Six hundred a year are needed to close the elbows of a gesturing robot, two to each elbow, one from the front and one from the back. From the elbow's centre, with x along its axis and z up the arm, the servo fills x ±17 and y ±14.5, with M2.5 threads in its front and back at x ±7, z 31. Links on its sides reach x ±20. Hubs in 22 mm bushes run out along the axis to the forearm's fork, whose legs begin at x ±26 and swing through 90 degrees; stop pins 6 mm thick cross at z 17.5. The forearm leaves a space 52 wide and 31.5 in radius about the axis. Above, the upper arm's cover ends in a slant between z 19 and 39, 61 x 65 inside, and no gap may show there. Only hands touch it.

The forearm turns round this cover, so its lower end is a ball of 30 radius cut to 50 wide: 1.5 clear of the forearm and 1 clear of the fork on each side. Above the axis it runs on as a straight column to z 46. That is 7 inside the upper arm's cover even at the high end of the slant, so its top edge stays hidden.

Shape and screws are symmetrical about the middle, so front and back are the same piece and one mould makes all 600. I use white ABS with a 2.6 wall and 1 degree of draft.

Two wells reach in from the outside and bear on the servo. Each takes an M2.5 screw on a 2.6 floor, with its head sunk about 10 deep. The upper arm's cover hides one well, but its edge crosses the other, toward the high end of the slant, at z 31.3, and half of that hole shows. So a soft white plug of 7 mm, one for each half, is pressed into it, flush, before the cover goes on. Hubs, bushes and stop pins all lie on the seam, so the two halves close round them in two round holes on each side: one of 23 for the bushes, 0.5 clear, and one of 8 for the pins, 1 clear, with 2 of wall between. One slot 23 wide and open at the top would clear them all, but it breaks the rule that no gap may show: between the pins and the high end of the slant it leaves a window 23 wide and 18 high, with the link behind it. Even if it ended 1 above the pins, it would leave 5.7 open on each side of them. The top face leans by 4 degrees, which lets the mould's halves shut without scraping.

CAD program (CadQuery, mm):

```python
"""Knuckle half."""

import math
import cadquery as cq

CLEARANCE = {2.5: 2.9, 3: 3.4, 4: 4.5, 5: 5.5, 6: 6.6, 8: 9, 10: 11}  # ISO 273, medium
DRAFT = 1
SKIN = 2.6
SCREW_WELL = 6.5
SHUT_OFF = 4
SERVO_W = 29
SERVO_SIDE_HOLES = 7
SERVO_HOLES = [(11, 9), (-11, 9), (11, -31), (-11, -31)]
HUB_SEAT = 22
STOP_D, ELBOW_PIN_Z = 6, 17.5
KNUCKLE_R, KNUCKLE_W, KNUCKLE_TOP = 30, 50, 46


def tan(degrees):
    return math.tan(math.radians(degrees))


def posts(places, d, length):
    """Drafted bosses or wells that start at d and widen along z."""
    cone = cq.Solid.makeCone(d / 2, d / 2 + length * tan(DRAFT), length)
    return places.eachpoint(lambda place: cone.moved(place), useLocalCoordinates=True)


def knuckle_body(inset):
    """The half behind the elbow's axis; its inside runs on past the top."""
    r, top = KNUCKLE_R - inset, KNUCKLE_TOP + 5 * (inset >= SKIN)
    body = (
        cq.Workplane("XZ")
        .moveTo(r, 0)
        .threePointArc((r * math.sqrt(0.5), -r * math.sqrt(0.5)), (0, -r))
        .lineTo(0, top)
        .lineTo(r, top)
        .close()
        .revolve(180, (0, 0, 0), (0, 1, 0))
    )
    sides = cq.Workplane("ZX").rect(2 * top, KNUCKLE_W - 2 * inset).extrude(120, taper=DRAFT)
    # the leaning top, inside the upper arm's cover
    reach = KNUCKLE_W
    below = (
        cq.Workplane("YZ")
        .polyline([
            (-reach, -top),
            (reach, -top),
            (reach, top - 0.1 - reach * tan(SHUT_OFF)),
            (-reach, top - 0.1 + reach * tan(SHUT_OFF)),
        ])
        .close()
        .extrude(KNUCKLE_W, both=True)
    )
    return body.intersect(sides).intersect(below)


def knuckle_screws(y):
    return cq.Workplane("ZX", origin=(0, y, -SERVO_HOLES[2][1])).pushPoints(
        [(0, side * SERVO_SIDE_HOLES) for side in (1, -1)]
    )


def hub_holes():
    """For the bushes, and for the stop pins above them; the wall between and over them hides the links."""
    return (
        cq.Workplane("YZ")
        .circle((HUB_SEAT + 1) / 2)
        .moveTo(0, ELBOW_PIN_Z)
        .circle(STOP_D / 2 + 1)
        .extrude(KNUCKLE_W, both=True)
    )


# wells that bear on the servo's front or back
wells = knuckle_body(SKIN / 2).intersect(posts(knuckle_screws(SERVO_W / 2), SCREW_WELL + 3, 30))

knuckle = (
    knuckle_body(0)
    .cut(knuckle_body(SKIN))
    .union(wells)
    .cut(posts(knuckle_screws(SERVO_W / 2 + SKIN), SCREW_WELL, 30))  # the one toward the slant's high end takes a plug
    .cut(knuckle_screws(SERVO_W / 2 - 4).circle(CLEARANCE[2.5] / 2).extrude(8))
    .cut(hub_holes())
)

result = knuckle
```
